Two handles of painted 22 mm steel tube come level out of a tool's front panel, and this part must hold both. They have to come off for repair and go back at the same angle.

Origin is the long handle's axis on the panel; x is to the side, z up. The short handle's axis is at x = 32, z = 0. Each tube has a 5.5 mm cross hole, upright, 15 mm from its end. The panel and the stem behind it offer M6 fixing points at x = −13 and 19, z = 18 and 29. Switch boxes begin at z = −26.5, a control box at z = 47.

A hand may push the long handle sideways with 80 N, 690 mm below its axis. That twists the tube in its seat with 55 N·m. Sixty a year, handled daily, no sharp rust spots please.

Twist is the problem, so each tube sits in a reamed 22.03 mm socket that is slit to the lower edge and drawn shut by an M8 screw 17 mm below the axis. The jaw hinges in the metal above the socket, about 23 mm over the axis. At 15 kN of screw force the socket is squeezed with 15 × 40 / 23 = 26 kN. With friction 0.15 on two sides at 11 mm radius, that holds 86 N·m against 55. Drawn tube may measure 22.08 mm, and paint adds to that, so the handles' designer is asked to leave the last 30 mm of each tube bare, dressed until it slides in.

Both M8 screws come from the outside and share the web between the slits for their threads. From above, an M5 screw enters each tube's cross hole, sets its angle and keeps it in. The control box leaves only 12 mm over the block, too little for a hex key. So these are M5 × 30 screws with a hexagon head, turned with a flat 8 mm spanner: backed out 6.5 mm, the tip is clear of the tube and the 3.5 mm head still has 2 mm to the box. They are put in before the control box, and stay in the block when a handle comes off.

The block is 72 × 60 × 30 mm: 60 × 30 bar sawn to length, then drilled, reamed, tapped and slit. The four fixing holes lie above the sockets, clear of the moving jaws. 6061-T6 machines quickly and does not rust under hands.

CAD program (CadQuery, mm):

```python
"""Handle block, drawn lying down: y here is the brief's z, and z runs out from the panel. Each reamed socket is slit, and a pinch screw draws it shut on its handle; a key screw clocks the handle and keeps it in."""

import cadquery as cq

CLEAR = {3: 3.4, 4: 4.5, 5: 5.5, 6: 6.6, 8: 9, 10: 11, 12: 13.5, 16: 17.5}  # ISO 273 clearance holes
HANDLE_D = 22
HANDLE_PITCH = 32
HANDLE_BLOCK_X, HANDLE_BLOCK_Z, HANDLE_BLOCK_D = (-20, 52), (-25, 35), 30
HANDLE_BLOCK_SCREWS, HANDLE_SLIT, HANDLE_PINCH_Z = [(x, z) for x in (-13, 19) for z in (18, 29)], 2, -17
HANDLE_SOCKET = HANDLE_D + 0.03

sockets, (bottom, top), middle = (0, HANDLE_PITCH), HANDLE_BLOCK_Z, HANDLE_BLOCK_D / 2
left, right = HANDLE_BLOCK_X

block = (
    cq.Workplane("XY")
    .moveTo((left + right) / 2, (bottom + top) / 2)
    .rect(right - left, top - bottom)
    .extrude(HANDLE_BLOCK_D)
    .pushPoints([(x, 0) for x in sockets])
    .circle(HANDLE_SOCKET / 2)
    .cutBlind(HANDLE_BLOCK_D)
    .pushPoints(HANDLE_BLOCK_SCREWS)
    .circle(CLEAR[6] / 2)
    .cutBlind(HANDLE_BLOCK_D)
    .pushPoints([(x, bottom / 2) for x in sockets])
    .rect(HANDLE_SLIT, -bottom)
    .cutBlind(HANDLE_BLOCK_D)
)

# pinch screws: clearance from each slit outwards, the 8 mm hole between the slits
for x, diameter, depth in (
    (sockets[0], CLEAR[8], -HANDLE_PITCH),
    (sockets[1], CLEAR[8], HANDLE_PITCH),
    (sockets[0], 8, HANDLE_PITCH),
):
    pinch = cq.Workplane("YZ", origin=(x, HANDLE_PINCH_Z, middle)).circle(diameter / 2).extrude(depth)
    block = block.cut(pinch)

# key screws M5 x 30 with a hexagon head, for a flat spanner
keys = [(x, 0) for x in sockets]
block = block.cut(cq.Workplane("XZ", origin=(0, 0, middle)).pushPoints(keys).circle(5 / 2).extrude(-top))
block = block.cut(cq.Workplane("XZ", origin=(0, top, middle)).pushPoints(keys).circle(CLEAR[5] / 2).extrude(10))

result = block
```
